Inside the plastic lever of a hand-worked switch, a hidden core carries the pull from grip to shaft. Measure from the shaft axis, in the plane of the hub. The core is driven by a 13.9 mm square with 1.5 mm corners, which stands 4.6 mm into it, and is clamped between a 21 mm seat and a 20 mm washer. The arm's centre line runs 15.5 mm square to the shaft, then leans 13.5° outward. The worst pull is 390 N in the direction of throw, 133 mm from the axis. The plastic round the core has a hub 35 mm across and 13 mm thick, an arm 22 mm wide and 11 mm thick, and a wider grip that ends 153 mm beyond the bend. It covers the core except at the clamped faces and a few small holes. 20,000 a year.

The pull lies in the plane of the arm, so a flat strip on edge to the load is stiff where it matters. I take 5 mm S355, pierced, trimmed and bent in a progressive die, then blackened.

The arm is 16 mm wide, which leaves 3 mm for plastic on each side. Its worst section is where it narrows to this width, 13.5 mm from the axis: 390 N x 120 mm / 213 mm³ is about 220 MPa in bending, against a yield of 355. The outward lean adds some twist, which a pull test must cover.

Round the 14 mm square hole the strip widens to an eye 29 mm across, so the section beside the hole is stronger than the arm and still fits in the hub. One bend of 13.5°, with a 7.5 mm inside radius, gives the lean. The core stops 109 mm beyond the bend, well inside the grip, and the last stretch is left to the plastic.

The part in OpenSCAD (millimetres):

```openscad
// Lever core. The origin is at the bend, 15.5 mm from the shaft axis,
// and Y runs along the arm, so that here the hub leans and the arm lies flat.

$fn = 96;

FLANGE_D = 35;
SQUARE = 14;
SQUARE_R = 1.5;
LEAN = 13.5;
KNEE = 15.5;
ARM_L = 153;
// steel core
CORE_T = 5;
CORE_W = 16;
CORE_L = 109;
CORE_R = 7.5;
CORE_END = (KNEE + FLANGE_D) * [-cos(LEAN), sin(LEAN)];
EYE = [[CORE_W / 2, 13.5], [14.5, 7], [14.5, -7], [7, -14.5]];
EYE_R = 4;
NECK_R = 2.5;
eps = 0.01;

// Places children in the frame of the leaning hub.
module hub() {
    rotate([-LEAN, 0, 0]) translate([0, -KNEE, 0]) children();
}

// The face of a half outline and its mirror image.
module outline(half) {
    left = [for (i = [len(half) - 1 : -1 : 0]) [-half[i][0], half[i][1]]];
    offset(r = -NECK_R) offset(delta = NECK_R)
        offset(r = EYE_R) offset(delta = -EYE_R)
            polygon(concat(half, left));
}

// A strip bent upwards at the knee, its middle line through the origin.
module bent(thickness, radius, width) {
    middle = radius + thickness / 2;
    centre = [middle * tan(LEAN / 2), middle];
    normal = [-sin(LEAN), -cos(LEAN)];
    steps = 8;
    under = [for (i = [0 : steps]) let (a = LEAN * i / steps)
        centre + (radius + thickness) * [-sin(a), -cos(a)]];
    over = [for (i = [steps : -1 : 0]) let (a = LEAN * i / steps)
        centre + radius * [-sin(a), -cos(a)]];
    rotate([90, 0, 90])
        linear_extrude(width, center = true)
            polygon(concat(
                [[CORE_L, -thickness / 2]],
                under,
                [CORE_END + normal * thickness / 2, CORE_END - normal * thickness / 2],
                over,
                [[CORE_L, thickness / 2]]
            ));
}

// Rounds the two upright edges at the end of the arm.
module end_rounding(r) {
    for (side = [0, 1])
        mirror([side, 0, 0])
            translate([CORE_W / 2 - r, CORE_L - r, 0])
                linear_extrude(2 * CORE_T, center = true)
                    difference() {
                        square(r + eps);
                        circle(r);
                    }
}

difference() {
    intersection() {
        bent(CORE_T, CORE_R, FLANGE_D);
        hub()
            linear_extrude(2 * ARM_L, center = true)
                outline(concat([[CORE_W / 2, ARM_L]], EYE));
    }
    end_rounding(CORE_T / 2);
    hub()
        linear_extrude(2 * CORE_T, center = true)
            offset(r = SQUARE_R)
                square(SQUARE - 2 * SQUARE_R, center = true);
}
```
